Four bearers lie across the spine of a log carrier and hold up its 2 mm sheet deck; 600 are needed a year. The spine is an open channel with two upright 4 mm legs, whose outer faces are 135 mm either side of the centre plane. The deck lies 40 mm above the legs' top edges, and its folded rim hangs down 518 mm from the centre. On three of the bearers, M8 deck screws pass down through 13.5 mm spacer tubes 250 mm either side. Two neighbouring bearers share the log bunk in the middle, 4.9 kN each with shocks doubled. A person of 100 kg may also stand on an outer end. Mud and water are constant.

A closed box section suits a beam that is loaded in the middle and at its free ends. I saw 40 × 40 × 2 mm box in S355 to 1,020 mm. The height fills the space under the deck, and the ends stop 8 mm short of its rim.

With its rounded corners, its section modulus is about 3.5 cm³. A person on the tip bends it over 375 mm of overhang: 981 N × 0.375 m = 368 N m, or 105 MPa. The bunk's 4.9 kN over 266 mm between the legs gives at most 326 N m, or 93 MPa.

Two 13.8 mm holes go through both walls at 250 mm from the middle. They take the spacer tubes, so a tightened deck screw cannot crush the thin box. All four bearers are cut alike, though one gets no screws. They are welded to the spine and powder coated.

CAD program (FreeCAD, mm):

```python
"""Deck bearer."""

import FreeCAD as App
import Part
from FreeCAD import Vector

SIDES = (-1, 1)
WELD_GAP = 0.3
BEARER_SLEEVE = (13.5, 2.3)
BEARER, BEARER_X, BEARER_LENGTH = (40, 40, 2), (345, 800, 970, 1205), 1020
DECK_BOLTS = [(BEARER_X[k], s * 250) for k in (0, 1, 3) for s in SIDES]


def upright_holes(shape, d, points):
    for x, y in points:
        shape = shape.cut(Part.makeCylinder(d / 2, 2000, Vector(x, y, -1000)))
    return shape


def rounded_bar(w, h, radius, length, begin):
    bar = Part.makeBox(length, w, h, Vector(begin, -w / 2, -h / 2))
    return bar.makeFillet(radius, [e for e in bar.Edges if e.BoundBox.XLength > length / 2])


def box_bar(section, length, begin=0):
    """A square or oblong tube along x."""
    w, h, wall = section
    outer = rounded_bar(w, h, 2 * wall, length, begin)
    inner = rounded_bar(w - 2 * wall, h - 2 * wall, wall, length + 200, begin - 100)
    return outer.cut(inner)


p = box_bar(BEARER, BEARER_LENGTH, begin=-BEARER_LENGTH / 2)
p = upright_holes(p, BEARER_SLEEVE[0] + WELD_GAP, [(y, 0) for x, y in DECK_BOLTS[:2]])

result = p
Part.show(result)
```
